Solder splashes and wire ends must not fall on the rails and belt under the moving tables of our soldering robot. Each of the two table axes gets a fixed cover, over which its table runs.

Heights are from the deck, widths from the axis's middle. End plates 504 mm apart carry the cover; each has two M3 screws, 56 mm either side and 23.5 mm high. Nothing can support it between them, because the carriage passes beneath. The carriage's body is 25.5 mm high and reaches 51.5 mm to each side; the heads of its screws stand up to 26 mm. From it, wings at heights of 13 to 17 mm pass out sideways to carry the table. The bed's own side walls end at 12 mm.

Outside, the table's skirt leaves room to a height of 30.5 mm and to 62 mm each side. The cover bears only its own weight. Yearly need: 600.

A long, shallow channel with the same section throughout is a natural extrusion. It is made in 6063-T6, sawn, milled to 504 mm and anodised.

The top lies between 26.5 and 29 mm, so it clears the carriage's body by 1 mm, the screw heads on it by only 0.5 mm and the skirt by 1.5 mm. The sides come down to 18 mm, 1 mm above the wings. With the bed's walls they leave a slit of 6 mm on each side, which faces sideways, away from falling splashes.

Held only at its ends, the cover must not sag on to the carriage. The turned-down sides stiffen the 2.5 mm top: with I of about 2,300 mm⁴ its 5.2 N give 5 x 5.2 x 504³ / (384 x 69,000 x 2,300) = 0.05 mm.

The screw ports are part of the section, in thickened corners that begin 52.8 mm from the middle, 1.3 mm outside the carriage. They are threaded 10 mm deep.

The part in build123d (millimetres):

```python
"""Y cover."""

from build123d import *

PITCH = {2: 0.4, 3: 0.5, 4: 0.7, 5: 0.8, 6: 1, 8: 1.25}
Y_HALF = 60
Y_H = 29
Y_FRONT = 48
Y_REAR = 552
Y_END_T = 6
COVER_WALL, COVER_LIP_Z, COVER_PORT = 2.5, 18, (56, 23.5)
TURNS = {"+Z": Rot(0, 0, 0), "-Z": Rot(180, 0, 0), "-Y": Rot(90, 0, 0), "+Y": Rot(-90, 0, 0), "+X": Rot(0, 90, 0), "-X": Rot(0, -90, 0)}


def spot(way, level, point):
    """A place on the face that looks along way; point gives the other two coordinates in the order x, y, z."""
    at = list(point)
    at.insert("XYZ".index(way[1]), level)
    return Pos(*at) * TURNS[way]


def spots(way, level, points):
    return [spot(way, level, point) for point in points]


def grid(us, vs):
    return [(u, v) for u in us for v in vs]


def pair(half, middle=0):
    return (middle - half, middle + half)


def within(frames, places):
    return [frame * place for frame in frames for place in places]


Y_ENDS = [Pos(0, Y_FRONT), Pos(0, Y_REAR) * Rot(0, 0, 180)]
END_COVER_SCREWS = spots("-Y", -Y_END_T + 3, grid(pair(COVER_PORT[0]), [COVER_PORT[1]]))
BELOW = (Align.CENTER, Align.CENTER, Align.MAX)
CUT = Mode.SUBTRACT


def plane_y(y):
    """Sketch plane (x, z) at y; it looks forward."""
    return Plane.XZ.offset(-y)


def patch(us, vs, radius=0, mode=Mode.ADD):
    """A rectangle of the sketch between two values each way."""
    size = abs(us[1] - us[0]), abs(vs[1] - vs[0])
    with Locations((sum(us) / 2, sum(vs) / 2)):
        if radius:
            RectangleRounded(*size, radius, mode=mode)
        else:
            Rectangle(*size, mode=mode)


def discs(points, d, mode=Mode.ADD):
    with Locations(*points):
        Circle(d / 2, mode=mode)


def screw_ports(points, thread, boss):
    """Bosses of an extrusion, with bores at the tap's core size."""
    discs(points, boss)
    discs(points, thread - PITCH[thread], CUT)


def drill(places, d, depth, start=0):
    """Holes down from each place, beginning start below it. Through threads are drawn so, at their major diameter."""
    with Locations(*within(places, [Pos(0, 0, -start)])):
        Cylinder(d / 2, depth, align=BELOW, mode=CUT)


with BuildPart() as part:
    with BuildSketch(plane_y(Y_REAR)) as section:
        patch(pair(Y_HALF), (COVER_LIP_Z, Y_H))
        fillet(section.vertices().group_by(Axis.Y)[-1], 1.5)
        patch(pair(Y_HALF - COVER_WALL), (COVER_LIP_Z, Y_H - COVER_WALL), mode=CUT)
        for side in (-1, 1):
            patch((side * (COVER_PORT[0] - 3.2), side * (Y_HALF - 1)), (COVER_PORT[1] - 3.2, Y_H - 1), 1)
        screw_ports(grid(pair(COVER_PORT[0]), [COVER_PORT[1]]), 3, 6)
    extrude(amount=Y_REAR - Y_FRONT)
    drill(within(Y_ENDS, END_COVER_SCREWS), 3, 13)

result = part.part
```
